- Sits between a welding robot's tool flange and its torch bracket. Welding voltage, up to about 100 V, must not cross it.
- Robot side: ISO 9409-1-40-4-M6, with a 25 H7 recess 6 mm deep, four M6 threads on a 40 mm circle and a 6 mm dowel on that circle, midway between two screws.
- Torch side: a metal disc 66 mm across, with a 25 mm spigot 3 mm high. Its 6 mm dowel is on the same circle, opposite the first.
- The four screws run through from the torch side, in insulating bushes 8 mm across.
- Load: a 6 kg tool, with up to 23 N m of twist when the last axis starts hard.
- Spatter and warmth from the arc. The torch must return to the same place after a change.
- 300 a year.

It must locate like metal and insulate like plastic. Phenolic laminate does both: it machines cleanly, resists warmth and doesn't creep under the screws as a soft plastic would. The disc is turned, then drilled and reamed from both sides.

It repeats the robot's interface. A 25 mm spigot, 3 mm high, enters the flange, and a 25 mm recess, 4 mm deep, receives the disc.

The two dowels are the likely path for current, so neither goes through. Each hole holds at least 7 mm of dowel and leaves over 9 mm of laminate behind it, which is why the body is 20 mm thick. If one dowel took all the twist, it would carry 23 / 0.02 = 1,150 N, or 1,150 / (6 × 7) = 27 MPa on the laminate.

The screw holes are 8.2 mm, to clear the bushes.

The model, in OpenSCAD:

```openscad
// Torch spacer. The insulating flange; it repeats the tool flange's face further on.

$fn = 192;
eps = 0.3;

LEAD = 0.5;  // lead-in of seats and spigots
FIT = 0.03;  // slip fit in an H7 bore: taken off the spigot
PRESS = 0.02;  // taken off the hole that a dowel is pressed into
SLIP = 0.02;  // added to the hole that a dowel slides into

TOOL_D = 66;
TOOL_PCD = 40;
TOOL_PILOT = 25;
TOOL_DOWEL = 6;
SPACER_T = 20;
RING_SPIGOT = 3;
TOOL_BUSH_HOLE = 8.2;
SPACER_DOWEL_DEPTH = 8;

// A blind reamed hole that enters at z = 0 and runs down; the drilled core goes deeper.
module reamed(d, depth) {
    r = d / 2;
    core = r - 0.1;
    drilled = depth + 1.5;
    rotate_extrude()
        polygon([
            [0, eps], [r, eps], [r, -depth], [core, -depth],
            [core, -drilled], [0, -drilled - core * tan(20)]
        ]);
}

module tool_ring_profile(t) {
    r = TOOL_D / 2;
    spigot = (TOOL_PILOT - FIT) / 2;
    pilot = TOOL_PILOT / 2;
    top = t + RING_SPIGOT;
    polygon([
        // outside
        [r - LEAD, 0], [r, LEAD], [r, t - LEAD], [r - LEAD, t],
        [spigot, t], [spigot, top - LEAD], [spigot - LEAD, top],
        // bore and pilot seat
        [8, top], [8, RING_SPIGOT + 1], [pilot, RING_SPIGOT + 1],
        [pilot, LEAD], [pilot + LEAD, 0]
    ]);
}

module spacer() {
    difference() {
        rotate_extrude()
            tool_ring_profile(SPACER_T);

        // tool
        for (angle = [45 : 90 : 315])
            rotate([0, 0, angle])
                translate([TOOL_PCD / 2, 0, -eps])
                    cylinder(d = TOOL_BUSH_HOLE, h = SPACER_T + 2 * eps);

        // tool dowel
        translate([TOOL_PCD / 2, 0, SPACER_T])
            reamed(TOOL_DOWEL - PRESS, SPACER_DOWEL_DEPTH);

        // bracket dowel
        translate([-TOOL_PCD / 2, 0, 0])
            rotate([180, 0, 0])
                reamed(TOOL_DOWEL + SLIP, SPACER_DOWEL_DEPTH);
    }
}

spacer();
```
